Customers bolt their tools to this part, the last link of a small robot.

Datum: the gear's output face, z toward the tool.

- Tool side at z = 8, to ISO 9409-1-31.5-4-M5: outside 40 h8, recess 20 H7, four M5 threads and a 5 mm pin hole on a 31.5 mm circle.
- Gear output: 31 mm rim. Eight even places on a 23 mm circle: one 3 mm dowel standing out 4 mm, and seven M3 threads. Their angle to the tool holes is free.
- Two M3 grease plugs, 3 mm either side of the centre, must be reachable.
- The fixed gear case begins at z = −3. A fixed collar of 41 mm bore surrounds the part.
- A 3 mm gauge pin comes in from −x at z = 2.
- Torque 12 N m at peak; tools are changed often.
- 800 a year.

Two hole patterns share a 40 mm disc. Turned 22.5° against each other, the 6 mm counterbores of the gear screws fall between the M5 holes, with 1.3 mm of metal left between them.

The gear screws have button heads, 1.65 mm high. Sunk 5.8 mm, they end 0.15 mm below the floor of the 4 mm deep tool recess, so a tool's spigot clears them; the 3 mm heads of cap screws would stand in its way. Only 2.2 mm remains under each head. That thin web and the often-used M5 threads call for steel: C45, turned, drilled and nickel plated against rust. The M5 threads end 6.5 mm deep. If they ran right through, partly over the gear's face, a tool screw that reached in more than 8 mm would press on the gear and push the flange off. With the full thread ending 1.5 mm short of the gear, a long screw jams in the run-out instead; only the 4.2 mm tap drill goes deeper, to 8.9 mm. A jammed screw doesn't clamp the tool, so the customer's manual must limit the reach to 6.5 mm.

At the back, a 2.5 mm deep skirt of 31 mm bore centres the flange on the gear's rim and stays 0.5 mm off the fixed case. The dowel alone could carry the peak torque: 12 / 0.0115 = 1.04 kN, or 148 MPa in shear. A 12 mm hole in the middle gives access to the grease plugs, and a short radial hole takes the gauge pin.

The model, in FreeCAD:

```python
"""Tool flange; the gear's output face is at z = 72, and z points toward the tool."""

import math
import FreeCAD as App
import Part
from FreeCAD import Vector

FLANGE_Z = 80
LEAD = 0.5
PITCH = {3: 0.5, 4: 0.7, 5: 0.8, 6: 1, 8: 1.25, 10: 1, 12: 1.75, 16: 1.5, 20: 1.5, 22: 1, 25: 1}
CLEAR = {3: 3.4, 4: 4.5, 5: 5.5, 6: 6.6, 8: 9}
COUNTERBORE = {3: 6, 4: 8, 5: 10, 6: 11, 8: 14}
UP, FRONT = Vector(0, 0, 1), Vector(-1, 0, 0)

# the reducer's output
OUT_D, OUT_PCD, OUT_COUNT, OUT_SCREW = 31, 23, 7, 3
DOWELS = {"Dowel": (5, 12), "Small dowel": (3, 8)}
MASTER_PIN = 3  # a gauge pin goes through the fixed collar into the flange, to set the joint's zero
J6_MASTER_Z = 74
J6_OUTPUT_Z = 72
TOOL_PCD, TOOL_PIN, TOOL_RECESS = 31.5, 5, (20, 4)  # ISO 9409-1-31.5-4-M5
FLANGE_D, FLANGE_START, FLANGE_BORE = 40, 69.5, 12
FLANGE_SUNK = 5.8
TOOL_THREAD = 6.5  # depth of the tool's threads: a long screw jams at their end, before it can press on the gear
J6_CLOCK = 180 / (OUT_COUNT + 1)  # sets the output's screws between the flange's threads


def polar(r, degrees):
    return r * math.cos(math.radians(degrees)), r * math.sin(math.radians(degrees))


def ring(pcd, count, z=0):
    """A bolt circle that starts half a pitch from x."""
    return [Vector(*polar(pcd / 2, (k + 0.5) * 360 / count), z) for k in range(count)]


def output_holes(z):
    """The evenly spaced holes in a reducer's output: the dowel's, and then the screws', clockwise from above."""
    return [Vector(*polar(OUT_PCD / 2, -(90 + J6_CLOCK + k * 360 / (OUT_COUNT + 1))), z) for k in range(OUT_COUNT + 1)]


def spun(profile, at=Vector(0, 0, 0), way=UP):
    """A solid of revolution from (r, z) corners."""
    # the seam starts at a screw's angle, so that the counterbore takes it out of the recess
    points = [Vector(*polar(r, J6_CLOCK), z) for r, z in profile]
    face = Part.Face(Part.makePolygon(points + [points[0]]))
    solid = face.revolve(Vector(0, 0, 0), UP, 360)
    solid.Placement = App.Placement(at, App.Rotation(UP, way))
    return solid


def through_hole(at, d, depth):
    """A hole down from at, run 0.5 past its depth."""
    return spun([(0, 0), (d / 2, 0), (d / 2, -depth - 0.5), (0, -depth - 0.5)], at)


def blind_hole(at, way, d, depth, drill, drilled, point=140):
    """A tapped or reamed hole; point is the drill's angle."""
    r, core = d / 2, drill / 2
    tip = drilled + core * math.tan(math.radians(90 - point / 2))
    return spun([(0, 0), (r, 0), (r, -depth), (core, -depth), (core, -drilled), (0, -tip)], at, way)


def reamed(at, way, d, depth):
    return blind_hole(at, way, d, depth, d - 0.2, depth + 1)


def tapped(at, way, d, depth):
    return blind_hole(at, way, d, depth, d - PITCH[d], depth + 3 * PITCH[d])


# turned body, with a lead-in on every edge that stands out
r, seat, bore, recess = FLANGE_D / 2, OUT_D / 2, FLANGE_BORE / 2, TOOL_RECESS[0] / 2
recess_z = FLANGE_Z - TOOL_RECESS[1]
flange = spun([
    (r - LEAD, FLANGE_START), (r, FLANGE_START + LEAD),
    (r, FLANGE_Z - LEAD), (r - LEAD, FLANGE_Z),
    (recess + LEAD, FLANGE_Z), (recess, FLANGE_Z - LEAD), (recess, recess_z),
    (bore + LEAD, recess_z), (bore, recess_z - LEAD),
    (bore, J6_OUTPUT_Z + LEAD), (bore + LEAD, J6_OUTPUT_Z),
    (seat, J6_OUTPUT_Z), (seat, FLANGE_START + LEAD), (seat + LEAD, FLANGE_START),
])

# the holes for the reducer's output
dowel, *screws = output_holes(FLANGE_Z)
depth = FLANGE_Z - J6_OUTPUT_Z
head, clear = COUNTERBORE[OUT_SCREW] / 2, CLEAR[OUT_SCREW] / 2
cuts = [spun([(0, 0), (head, 0), (head, -FLANGE_SUNK), (clear, -FLANGE_SUNK),
              (clear, -depth - 0.5), (0, -depth - 0.5)], p) for p in screws]
cuts.append(through_hole(dowel, DOWELS["Small dowel"][0], depth))
cuts.append(spun([(0, 0), (head, 0), (head, -TOOL_RECESS[1]), (0, -TOOL_RECESS[1])], dowel))

# the tool's threads and pin, and the master pin
cuts += [tapped(p, UP, 5, TOOL_THREAD) for p in ring(TOOL_PCD, 4, FLANGE_Z)]
cuts.append(reamed(Vector(TOOL_PCD / 2, 0, FLANGE_Z), UP, TOOL_PIN, 5))
cuts.append(reamed(Vector(-20, 0, J6_MASTER_Z), FRONT, MASTER_PIN, 3.5))

result = flange.cut(cuts).removeSplitter()
Part.show(result)
```
